A ball hangs in an open-sided socket, and this lock must stop it dropping to the entry's level and sliding out when the string goes slack. Take the socket's axis and floor as datum. The ball is 32.6 mm across and 13 mm high, and seats with its underside 9 mm above the floor; the entry is 15.3 mm high and 35.5 mm wide. Opposite the entry, a window 16 mm wide and 7 mm high starts at floor level, its inner edge 27 mm behind the axis, in a wall about 3 mm thick. A recess 25 mm wide narrows to it at 35 degrees a side. A 4 mm hook outside pulls the lock open with 25 to 250 N. It must hold itself both open and shut, stay captive, and work outdoors for decades. Supply 1,000,000 yearly.

One strip of half-hard 304, 5.5 by 1.5 mm, bent into a W, is spring, bolt and handle together. Standing 5.5 mm high, it holds a slack ball's top at 18.5 mm, 3.2 mm above the entry's roof.

Locked, its two front bends reach 11 mm past the axis, so a leaning ball cannot roll over them. They are 22 mm wide overall and cannot leave by the window. Each leg then narrows to a waist, 14.4 mm across the pair, and rises at 9.2 degrees to a hump, 21 mm across. The humps snap through the window after the pull starts and hold the clip open, 26.9 mm back. Their steep side faces the window when locked, so opening takes more force than closing. Hooks at the tips stop the clip behind the wall, and the eye leaves 5 mm for the lineman's hook. The humps' height sets the pull: each leg is squeezed 1.96 mm on the 35-degree ramp at about 9 N per mm, which with friction of 0.3 makes about 45 N for the pair by estimate, and is to be tested. Humps 19 mm across would squeeze each leg only 0.96 mm and open at about 22 N, 3 N under the least allowed. The rise is 9.2 degrees because 6 would add 11 mm to the travel with humps this high.

CAD program (FreeCAD, mm):

```python
"""W clip, in its locked place.

The origin is on the socket's axis at half the strip's height, 2.75 mm above the floor when the clip lies on it; y runs toward the window.
"""

from math import cos, radians, sin
import FreeCAD as App
import Part
from FreeCAD import Vector

WINDOW_W = 16
WALL_Y = 27
WALL_T = 3.4
RAMP_ANGLE = 35  # the recess narrows to the window and closes the clip's legs as it is pushed through
STRIP_T, STRIP_W = 1.5, 5.5
CLIP_W = 22
CLIP_L = 49
EYE_R, KINK_R, STRAND_GAP, HOOK_L = 3.25, 2.25, 1, 1.6
HUMP, WAIST_DEPTH, RISE_ANGLE = 2.5, 0.8, 9.2  # the hump's height sets the pull


def ramp(rise, radii, angle=RAMP_ANGLE):
    """The flat between two bends that step a leg aside, and the length of leg that the step takes."""
    a = radians(angle)
    flat = (rise - radii * (1 - cos(a))) / sin(a)
    return flat, radii * sin(a) + flat * cos(a)


def turn(vector, angle):
    return App.Rotation(Vector(0, 0, 1), angle).multVec(vector)


STRAND_X, NOTCH_R = (STRAND_GAP + STRIP_T) / 2, KINK_R - STRIP_T / 2
KNEE_R = ((CLIP_W - STRIP_T) / 2 - STRAND_X) / 2
EYE_FLAT, EYE_RUN = ramp(EYE_R - STRAND_X, EYE_R + KINK_R)
KNEE_FLAT, KNEE_RUN = ramp((CLIP_W - WINDOW_W) / 2 + WAIST_DEPTH, KNEE_R + KINK_R)
RISE_FLAT, RISE_RUN = ramp(HUMP + WAIST_DEPTH, 2 * KINK_R, RISE_ANGLE)
WAIST_EDGE, HUMP_EDGE = ramp(WAIST_DEPTH, NOTCH_R)[1], ramp(HUMP, NOTCH_R + STRIP_T)[1]
CATCH_FLAT = (HUMP_EDGE + WALL_T - NOTCH_R - 2 * KINK_R * sin(radians(RAMP_ANGLE))) / cos(radians(RAMP_ANGLE))
CLIP_TRAVEL = WAIST_EDGE + RISE_RUN + HUMP_EDGE
KNEE_Y = WALL_Y - CLIP_TRAVEL + WAIST_EDGE - KNEE_RUN - KNEE_R  # so far past the axis that a slack ball cannot roll off
EYE_Y = KNEE_Y + CLIP_L - STRIP_T
CLIP_BENDS = [(-90 - RAMP_ANGLE, EYE_R, EYE_FLAT),  # eye
              (RAMP_ANGLE, KINK_R, EYE_Y - KNEE_Y - EYE_R - EYE_RUN - KNEE_R),  # neck, and the strand under the ball
              (180 + RAMP_ANGLE, KNEE_R, KNEE_FLAT),  # knee: too wide for the window
              (-RAMP_ANGLE - RISE_ANGLE, KINK_R, RISE_FLAT),  # waist: holds the clip back for coupling
              (RISE_ANGLE + RAMP_ANGLE, KINK_R, CATCH_FLAT),  # hump: holds it locked, and draws the hook against the wall
              (-RAMP_ANGLE - 90, KINK_R, HOOK_L)]  # hook

edges = []
leg = []  # points of the arcs and lines along both faces of the right leg
end, heading = Vector(0, EYE_Y, -STRIP_W / 2), Vector(1, 0, 0)
for angle, radius, flat in CLIP_BENDS:
    spoke = turn(heading, -90 if angle > 0 else 90)
    centre = end - spoke * radius
    heading = turn(heading, angle)
    for r in (radius - STRIP_T / 2, radius + STRIP_T / 2):
        bend_end = centre + turn(spoke, angle) * r
        if radius == EYE_R:  # one arc over both legs
            edges.append(Part.Arc(centre + turn(spoke, -angle) * r, centre + spoke * r, bend_end).toShape())
        else:
            leg.append([centre + spoke * r, centre + turn(spoke, angle / 2) * r, bend_end])
        leg.append([bend_end, bend_end + heading * flat])
    end = centre + turn(spoke, angle) * radius + heading * flat
across = turn(heading, 90) * (STRIP_T / 2)
leg.append([end - across, end + across])

for points in leg:
    for side in (1, -1):
        p = [Vector(side * v.x, v.y, v.z) for v in points]
        curve = Part.Arc(*p) if len(p) == 3 else Part.LineSegment(*p)
        edges.append(curve.toShape())

outline = Part.Wire(Part.sortEdges(edges)[0])
clip = Part.Face(outline).extrude(Vector(0, 0, STRIP_W))

result = clip
Part.show(result)
```
